This part closes the shaft end of a servo motor and bolts it to the machine, among oil and wash water; 40,000 are needed a year. Measured from the mounting face, it offers the machine an 80 mm square, a pilot 70 h7 and 3 mm high, and passage for M5 screws on a 90 mm circle; 10 mm behind, it meets a frame 79.4 mm across with a 73.92 mm bore and four M4 threads on an 83 mm circle, 31 degrees off the flats, and the stator starts at 16.4 mm (18.3 mm inside 51 mm diameter). It holds a 20 x 30 x 5 shaft seal flush in the pilot and a bearing 42 mm outside and 12 wide, centred 11 mm back, which carries 555 N and must slide against a wave washer 1.5 mm high, while 7.1 N m passes to the machine.

Pilot, seal, bearing and frame must share one axis, while the rest only has to be stiff and light. I die cast it in A380 with stock on the fitting faces and turn those.

The bearing seat is 42.01 mm, so the outer ring can slide. At 555 N over 42 x 12 mm it sees 1.1 MPa, so a 3 mm hub wall is enough. Eight ribs, 8.5 mm deep, tie the hub to the outer ring across a web of 3.5 mm. The seal bore ends 2.2 mm behind the mounting face, and a 1.3 mm step parts it from the washer's seat.

A 73.92 mm spigot, 5 mm long, centres the part in the frame. Its groove is 1.16 mm deep and squeezes a 1.5 mm O-ring by 23 %. The M4 heads with washers stand 4.5 mm high, so I sink them 5 mm to keep the mounting face clear. The four lobes without a screw are cored from behind.

CAD program (CadQuery, mm):

```python
"""Flange."""

from math import cos, hypot, radians, sin, tan
import cadquery as cq

FLANGE = 80
LEAD_IN = 0.5
CAST_DRAFT = 1
CORE_DRAFT = 3
ROOT_R = 0.6
CLEAR = {2.5: 2.9, 3: 3.4, 4: 4.5}
FLANGE_T, FLANGE_R, FLANGE_EDGE = 8, 5, 0.4
PILOT_D, PILOT_H = 70, 3
PILOT_TURNED = PILOT_D - 0.02  # h7
MOUNT_PCD, MOUNT_D, MOUNT_SINK = 90, 6, 6.8
LAND_H, SEAM = 2, 0.5
NOTCH_W, NOTCH_DEPTH = 8.8, 5
FLANGE_WALL, FLANGE_HUB_D, FLANGE_RIBS, RIB_T, LAND_CORE_D = 3.5, 48, 8, 2.5, 5.4
SEAL_D = 30
SEAL_W = 5
SEAL_SUNK = 0.2
SEAL_LIP_D = 25
SEAL_AT = PILOT_H - SEAL_SUNK - SEAL_W
BODY, LEDGE, LOBE_R, GROOVE_R = 79.4, 25.5, 4.2, 6.3
FRAME_FRONT = -FLANGE_T - LAND_H
TIE_PCD, TIE_ANGLE = 83, 31
TIE_M = 4
STATOR_D, SHRINK_FIT = 74, 0.08  # the fit centres and cools the stator, and a key clocks it
FRAME_BORE = STATOR_D - SHRINK_FIT
SPIGOT_D, SPIGOT_H, SPIGOT_BORE = FRAME_BORE, 5, 66.5  # js6 in an H7 seat, which centres the bearings on the stator
GLAND_D, GLAND_W, GLAND_AT = 71.6, 2, 2.5
FRONT_BEARING = (20, 42, 12, 27)
SEAT_FIT = 0.01
SEAT_FLOOR = -3.5
WAVE_GAP = 1.5
FRONT_BEARING_AT = SEAT_FLOOR - WAVE_GAP - FRONT_BEARING[2]


def polar(r, angle):
    return r * cos(radians(angle)), r * sin(radians(angle))


def around(d, count, start):
    return [polar(d / 2, start + k * 360 / count) for k in range(count)]


def revolved(points):
    """A solid revolved about Z, from points (diameter, z)."""
    return cq.Workplane("XZ").polyline([(d / 2, z) for d, z in points]).close().revolve(360, (0, 0, 0), (0, 1, 0))


def body(width, z, height):
    """Eight lobes, and four grooves that clear the mounting screws."""
    grow = (width - BODY) / 2
    ledge = 2 * (LEDGE + grow)
    plane = cq.Workplane("XY", origin=(0, 0, z))
    return (
        plane.rect(width, ledge).extrude(height)
        .union(cq.Workplane("XY", origin=(0, 0, z)).rect(ledge, width).extrude(height))
        .edges("|Z and (not (<X or >X or <Y or >Y))").fillet(GROOVE_R - grow)
        .edges("|Z and (<X or >X or <Y or >Y)").fillet(LOBE_R + grow)
    )


MOUNT_HOLES = around(MOUNT_PCD, 4, 45)
TIE_HOLES = around(TIE_PCD, 4, -TIE_ANGLE)
COVER_HOLES = around(TIE_PCD, 4, TIE_ANGLE)


def spigot(face, way):
    """A spigot with its O-ring gland, standing on the station face."""
    near, far = GLAND_AT - GLAND_W / 2, GLAND_AT + GLAND_W / 2
    points = [(SPIGOT_BORE, 0), (SPIGOT_D, 0), (SPIGOT_D, near), (GLAND_D, near), (GLAND_D, far), (SPIGOT_D, far),
              (SPIGOT_D, SPIGOT_H - LEAD_IN), (SPIGOT_D - 2 * LEAD_IN, SPIGOT_H), (SPIGOT_BORE + 2 * SPIGOT_H * tan(radians(CORE_DRAFT)), SPIGOT_H)]
    return revolved([(d, face + way * z) for d, z in points])


def flange_bore():
    """Seal bore, lip and bearing seat, from the pilot's face inwards."""
    seat = FRONT_BEARING[1] + SEAT_FIT
    return [(SEAL_D + 0.6, PILOT_H), (SEAL_D, PILOT_H - 0.3), (SEAL_D, SEAL_AT), (SEAL_LIP_D, SEAT_AT_LIP), (SEAL_LIP_D, SEAT_FLOOR),
            (seat, SEAT_FLOOR), (seat, FRONT_BEARING_AT + LEAD_IN), (seat + 2 * LEAD_IN, FRONT_BEARING_AT)]


SEAT_AT_LIP = SEAL_AT
floor = PILOT_H - FLANGE_WALL
lean = 2 * tan(radians(CORE_DRAFT))
rib_end = FRAME_FRONT + 1


def rib_root(edge):
    """Whether the edge joins a rib to the hub or to the wall."""
    c = edge.Center()
    if hypot(c.x, c.y) > SPIGOT_BORE / 2 or not rib_end - 0.01 < c.z < floor - 0.01:
        return False
    rises = abs(edge.startPoint().z - edge.endPoint().z) > 0.01
    return rises or (edge.geomType() != "LINE" and c.z < rib_end + 0.01)


flange = (
    cq.Workplane("XY", origin=(0, 0, -FLANGE_T))
    .placeSketch(cq.Sketch().rect(FLANGE, FLANGE).vertices().fillet(FLANGE_R))
    .extrude(FLANGE_T, taper=CAST_DRAFT)
    .faces(">Z").edges().chamfer(FLANGE_EDGE)
    .union(body(BODY + 0.4, FRAME_FRONT + SEAM, LAND_H - SEAM))
    .union(body(BODY - 2 * SEAM, FRAME_FRONT, SEAM))
    .union(revolved([(0, 0), (PILOT_TURNED, 0), (PILOT_TURNED, PILOT_H - FLANGE_EDGE), (PILOT_TURNED - 2 * FLANGE_EDGE, PILOT_H), (0, PILOT_H)]))
    .union(spigot(FRAME_FRONT, -1))
)

# cored room, bearing hub and ribs
flange = (
    flange
    .cut(revolved([(0, floor), (SPIGOT_BORE - lean * (floor - FRAME_FRONT), floor), (SPIGOT_BORE, FRAME_FRONT), (0, FRAME_FRONT)]))
    .union(revolved([(0, floor), (FLANGE_HUB_D + lean * (floor - FRONT_BEARING_AT) / 2, floor), (FLANGE_HUB_D, FRONT_BEARING_AT), (0, FRONT_BEARING_AT)]))
    .edges("%CIRCLE").filter(lambda e: abs(e.Center().z - floor) < 0.01).fillet(1.5)
)
rib_l, rib_w = (SPIGOT_BORE - FLANGE_HUB_D) / 2 + 2, RIB_T + 0.6
narrowing = 2 * (floor - rib_end) * tan(radians(CORE_DRAFT - 1))
rib = (
    cq.Workplane("XY", origin=(0, 0, floor))
    .rect(rib_l, rib_w)
    .workplane(offset=rib_end - floor)
    .rect(rib_l - narrowing, rib_w - narrowing)
    .loft()
)
ribs = (
    cq.Workplane("XY")
    .polarArray((FLANGE_HUB_D + SPIGOT_BORE) / 4, 0, 360, FLANGE_RIBS)
    .eachpoint(lambda loc: rib.val().moved(loc))
)
flange = flange.union(ribs).edges().filter(rib_root).fillet(ROOT_R)
flange = flange.cut(revolved([(0, PILOT_H), *flange_bore(), (0, FRONT_BEARING_AT)]))

# the four lobes without a screw are cored from behind
flange = flange.cut(
    cq.Workplane("XY", origin=(0, 0, FRAME_FRONT))
    .pushPoints(COVER_HOLES)
    .circle(LAND_CORE_D / 2)
    .extrude(-3 - FRAME_FRONT, taper=CORE_DRAFT)
)

# notches that sink the tie screws' heads
x, y = TIE_HOLES[0]
notch = (
    cq.Workplane("XY", origin=(x + NOTCH_W / 2, y, 0))
    .slot2D(2 * NOTCH_W, NOTCH_W)
    .workplane(offset=-NOTCH_DEPTH)
    .slot2D(2 * NOTCH_W - lean * NOTCH_DEPTH, NOTCH_W - lean * NOTCH_DEPTH)
    .loft()
)
for k in range(4):
    flange = flange.cut(notch.rotate((0, 0, 0), (0, 0, 1), 90 * k))

flange = flange.copyWorkplane(cq.Workplane("XY")).pushPoints(TIE_HOLES).hole(CLEAR[TIE_M])
flange = flange.copyWorkplane(cq.Workplane("XY")).pushPoints(MOUNT_HOLES).cskHole(MOUNT_D, MOUNT_SINK, 90)

result = flange
```
